- Covers the battery bay of a survey drone; opened by hand before every flight, without tools.
- Datum: the body's centreline at its belly, y forward, z up.
- The opening runs through both flanks, in a 5.5 mm foam wall: lower edge at z 100 from y 228 to 470, front edge upright, rear edge leaning aft 10°, corners of 14 mm radius.
- The outside continues the body: half width 84 and top at z 187 at y 290; 75 and 161 at y 400.
- A sill with its top at z 100, y 254 has magnets 6 × 3 at x ±60 and 5.4 mm holes at x ±50.
- A bulkhead at y 471 to 474 has a slot 20.8 wide, from z 108.4 to 113.4.
- The battery plug's leads rise to z 137 at y 254, within 10 of the centre.
- Suction and manoeuvres lift it with 5 N.
- 20 a year.

The cover must continue a doubly curved body and come off with one finger. Printed PA12 gives that curve without a mould, in a 1 mm shell with a 0.4 mm gap at the front and rear edges. A rim as wide as the 5.5 mm foam wall rests on it at z 100.

The front is held by a tongue, 20 wide and 2 thick, that goes into the bulkhead's slot first. The rear then swings down. Two pegs taper from 5 to 2.5 mm, so they find their holes during that swing and centre the cover. Beside them, pockets take two magnets facing those in the sill; the two pairs hold about 14 N against the 5 N of lift. Opening pulls with 7 N on each block that carries a magnet and a peg. A block that ended 2 mm short of the shell would hang on the 1 mm rim at a lever of 19 mm, which bends a strip 11 wide with up to 73 MPa, and PA12 bears about 48. So each block runs into the shell and carries a web 3 mm thick that rises from x 60 on the block to z 125 on the shell. Above the web, 7 N at a lever of 17 mm bends the 1 mm shell; spread over the 30 mm from the web to the rear edge, that makes about 24 MPa.

A finger notch, 22 wide, opens the rear edge at the top. The shell is 3 mm thick on both sides of it, as far forward as y 230, and a rim 3 wide and 5.5 deep runs round its end at y 234, since the whole pull goes in there. The middle stays hollow for the battery plug and its leads.

CAD program (CadQuery, mm):

```python
"""Hatch."""

import math
import cadquery as cq

SEAT = 0.15  # on each side of what goes into a printed or laser-cut seat
MAGNET_D, MAGNET_T = 6, 3
POD_ROWS = [(-206, 55, 100, 239, 140, 2.7, 3.2), (-160, 67, 72, 238, 114, 2.4, 3.3), (-100, 78, 33, 235, 84, 2.1, 3.4),
            (-30, 83, 0, 231, 68, 2.1, 3.4), (60, 85, 0, 223, 62, 2.2, 3.4), (170, 85, 0, 207, 60, 2.3, 3.2),
            (290, 84, 0, 187, 60, 2.4, 3.0), (400, 75, 2, 161, 60, 2.3, 2.7), (480, 56, 11, 129, 60, 2.2, 2.4),
            (525, 33, 29, 96, 60, 2.0, 2.2), (543, 12, 48, 72, 60, 2.0, 2.0)]  # the belly is flat from y -30 to 290
POD_REAR, POD_NOSE = POD_ROWS[0][0], POD_ROWS[-1][0]
POD_EDGE, NOSE_EDGE = 7, 3
POD_WALL = 5.5
ROOM_NOSE = 520
HATCH_REAR, HATCH_FRONT, HATCH_Z, HATCH_LEAN, HATCH_R = 228, 470, 100, 10, 14
COVER_WALL = 1.0
COVER_GAP = 0.4
NOTCH_W, NOTCH_L = 22, 24  # takes a fingertip
HATCH_PEG_X, HATCH_PEG_D, HATCH_PEG_L = 50, 5, 5
TONGUE_W, TONGUE_T, TONGUE_L, TONGUE_Z = 20, 2, 7, 111
SILL_Y = 254
MAGNET_X = 60


def pod_lines(wall):
    """Close rows at even steps on fair curves through POD_ROWS, set in by the wall."""
    pairs = list(zip(POD_ROWS, POD_ROWS[1:]))
    steps = [math.hypot(b[0] - a[0], b[1] - a[1]) for a, b in pairs]
    rates = [[(v - u) / h for u, v in zip(a, b)] for (a, b), h in zip(pairs, steps)]
    slopes = [rates[0], *([2 * p * q / (p + q) if p * q > 0 else 0 for p, q in zip(a, b)] for a, b in zip(rates, rates[1:])), rates[-1]]
    rows = []
    for k, h in enumerate(steps):
        for t in (i / round(4 * h) for i in range(round(4 * h))):
            rows.append([(1 + 2 * t) * (1 - t) ** 2 * a + t * (1 - t) ** 2 * h * p + t * t * (3 - 2 * t) * b + t * t * (t - 1) * h * q
                         for a, b, p, q in zip(*pairs[k], slopes[k], slopes[k + 1])])
    rows.append(POD_ROWS[-1])
    return [(a[0], *(a[i] + way * wall * math.hypot(1, (b[i] - a[i]) / (b[0] - a[0])) for i, way in ((1, -1), (2, 1), (3, -1))), *a[4:])
            for a, b in zip(rows, [*rows[1:], rows[-2]])]


def pod_row(lines, y):
    """The section at y, between the two nearest rows."""
    k = min(max(sum(row[0] <= y for row in lines), 1), len(lines) - 1)
    t = (y - lines[k - 1][0]) / (lines[k][0] - lines[k - 1][0])
    return tuple(a + t * (b - a) for a, b in zip(lines[k - 1], lines[k]))


def pod_flank(row, side=1):
    """One side of a section, from the keel up to the spine."""
    y, half, belly, back, mid, above, below = row
    fine = []
    for turn in (math.pi * (k / 800 - 0.5) for k in range(801)):
        high, power = (back - mid, above) if turn > 0 else (belly - mid, below)
        fine.append(cq.Vector(side * half * round(math.cos(turn), 12) ** (2 / power), y, mid + high * abs(math.sin(turn)) ** (2 / power)))
    run = [0]
    for a, b in zip(fine, fine[1:]):
        run.append(run[-1] + (b - a).Length)
    points = [fine[0]]
    for s in (run[-1] * k / 16 for k in range(1, 16)):
        i = sum(r <= s for r in run) - 1
        points.append(fine[i] + (fine[i + 1] - fine[i]) * ((s - run[i]) / (run[i + 1] - run[i])))
    points.append(fine[-1])
    tangents = [cq.Vector(way * side * run[-1] / 16, 0, 0) for way in (1, -1)]
    return cq.Edge.makeSpline(points, tangents=tangents, parameters=list(range(17)), scale=False)


def pod_body(wall=0.0, rear=POD_REAR + POD_EDGE, nose=POD_NOSE - NOSE_EDGE):
    """The pod's lofted form between its rounded ends."""
    lines = pod_lines(wall)
    rows = [row for row in lines if rear <= row[0] <= nose]
    rows = [pod_row(lines, rear), *(rows[round(k * (len(rows) - 1) / 29)] for k in range(1, 29)), pod_row(lines, nose)]
    return cq.Solid.makeLoft([cq.Wire.assembleEdges([pod_flank(row), pod_flank(row, -1)]) for row in rows])


def hatch_opening(gap=0.0, lift=0.0):
    """Side view of the hatch, carried across the pod."""
    return (
        cq.Workplane("YZ")
        .polyline([(HATCH_REAR + gap, HATCH_Z + lift), (HATCH_FRONT - gap, HATCH_Z + lift), (HATCH_FRONT - gap, HATCH_Z + 130),
                   (HATCH_REAR + gap - 130 * math.tan(math.radians(HATCH_LEAN)), HATCH_Z + 130)])
        .close()
        .extrude(100, both=True)
        .edges("|X")
        .fillet(HATCH_R)
    )


notch = (0, HATCH_REAR - 18, HATCH_Z + 60)

# a thick band where the finger pulls
hoop = (
    cq.Workplane("XY", origin=notch)
    .box(200, 40, 60, centered=(True, True, False))
    .cut(pod_body(3 * COVER_WALL, nose=ROOM_NOSE))
)

hollow = (
    hatch_opening(COVER_GAP + COVER_WALL, COVER_WALL)
    .intersect(pod_body(COVER_WALL, nose=ROOM_NOSE))
    .cut(cq.Workplane("XY", origin=notch).slot2D(2 * NOTCH_L + 6, NOTCH_W + 6, 90).extrude(60))  # the rim runs on round the finger notch
    .cut(hoop)
)

# leaves a rim that lies on the foam, and a front wall
throat = (
    cq.Workplane("XY", origin=(0, HATCH_FRONT - HATCH_R - 2 - 280, HATCH_Z - 5))
    .box(200, 280, 140, centered=(True, False, False))
    .intersect(pod_body(POD_WALL, nose=ROOM_NOSE))
)

# for magnets and pegs; each ends within the shell, and a web ties it to the flank
web = (
    cq.Workplane("XZ", origin=(MAGNET_X, SILL_Y, HATCH_Z + MAGNET_T + 1))
    .polyline([(0, -1), (24, -1), (24, 30), (0, 0)])  # meets the shell at z 125
    .close()
    .extrude(1.5, both=True)
)
blocks = (
    cq.Workplane("XY", origin=(MAGNET_X + 5, SILL_Y, HATCH_Z))
    .box(38, MAGNET_D + 5, MAGNET_T + 1, centered=(True, True, False))
    .union(web)
    .intersect(pod_body(COVER_WALL / 2, nose=ROOM_NOSE))
    .mirror("YZ", union=True)
)

# tapered pegs centre it in the sill
pegs = (
    cq.Workplane("XZ", origin=(HATCH_PEG_X, SILL_Y, HATCH_Z))
    .polyline([(0, -HATCH_PEG_L), (HATCH_PEG_D / 4, -HATCH_PEG_L), (HATCH_PEG_D / 2, -1), (HATCH_PEG_D / 2, 0), (0, 0)])
    .close()
    .revolve(360, (0, 0, 0), (0, 1, 0))
    .mirror("YZ", union=True)
)

magnets = (
    cq.Workplane("XY", origin=(0, SILL_Y, HATCH_Z))
    .pushPoints([(MAGNET_X, 0), (-MAGNET_X, 0)])
    .circle(MAGNET_D / 2 + SEAT)
    .extrude(MAGNET_T)
)

# tongue, with a lead-in
tongue = (
    cq.Workplane("YZ", origin=(0, HATCH_FRONT, TONGUE_Z))
    .polyline([(-1.2, 0), (TONGUE_L, 0), (TONGUE_L, 1), (TONGUE_L - 2, TONGUE_T), (-1.2, TONGUE_T)])
    .close()
    .extrude(TONGUE_W / 2, both=True)
)

hatch = (
    hatch_opening(COVER_GAP)
    .intersect(pod_body())
    .cut(hollow)
    .cut(throat)
    .union(blocks)
    .union(pegs)
    .cut(magnets)
    .union(tongue)
    .cut(cq.Workplane("XY", origin=notch).slot2D(2 * NOTCH_L, NOTCH_W, 90).extrude(60))  # finger notch
)

result = hatch
```
